Please design the clear cover over the display window of a hand-held gauge. It keeps coolant and dust out of the window and takes fingers and wiping. We need 50,000 a year.

Datum is the centre of the round face, with y along the window. The window is 18 × 39 mm, centred at x = 2. The flat part of the face ends at 27.3 mm radius, and the wall is 1.8 mm thick. The cover should not stand above the face. On one side the raised key area reaches x = −12.6 at y = 0 and x = −11.5 at y = ±17. On the other a raised badge begins at x = 16.7.

A flat sheet part does the whole job, so the lens is die-cut from 0.375 mm hard-coated polycarbonate with 0.125 mm of adhesive already on, 0.5 mm in all. It lies in a recess as deep as itself, which leaves 1.3 mm of wall below.

The adhesive is also the seal, so the outline is made as large as the face allows: 28 mm wide and 53.6 mm long. That leaves at least 3 mm of bonded land all round the window.

Straight sides at x = −12 would run into the key area at y = ±17. The sides are therefore arcs of 120 mm radius, which draw in by about 1.2 mm there. The ends follow a 26.8 mm radius, just inside the flat of the face. Corners are rounded to 3 mm, which suits a steel-rule die and gives a fingernail no sharp tip to lift.

The model, in FreeCAD:

```python
"""Lens, from its underside at z = 0, which lies 0.5 mm below the face."""

import math

import FreeCAD as App
import Part
from FreeCAD import Vector

WINDOW_X = 2
LENS_W, LENS_R, LENS_SIDE_R, LENS_T = 28, 26.8, 120, 0.5


def lens_corner(side):
    """Where the side arc meets the round rim, on the +Y half."""
    centre_x = WINDOW_X + side * (LENS_W / 2 - LENS_SIDE_R)
    x = (LENS_R**2 - LENS_SIDE_R**2 + centre_x**2) / (2 * centre_x)
    return x, math.sqrt(LENS_R**2 - x**2)


right_x, right_y = lens_corner(1)
left_x, left_y = lens_corner(-1)

bottom_right = Vector(right_x, -right_y, 0)
top_right = Vector(right_x, right_y, 0)
top_left = Vector(left_x, left_y, 0)
bottom_left = Vector(left_x, -left_y, 0)

outline = Part.Wire([
    Part.Arc(bottom_right, Vector(WINDOW_X + LENS_W / 2, 0, 0), top_right).toShape(),
    Part.Arc(top_right, Vector(0, LENS_R, 0), top_left).toShape(),
    Part.Arc(top_left, Vector(WINDOW_X - LENS_W / 2, 0, 0), bottom_left).toShape(),
    Part.Arc(bottom_left, Vector(0, -LENS_R, 0), bottom_right).toShape(),
])
lens = Part.Face(outline).extrude(Vector(0, 0, LENS_T))
corners = [e for e in lens.Edges if isinstance(e.Curve, Part.Line)]
lens = lens.makeFillet(3, corners)

result = lens
Part.show(result)
```
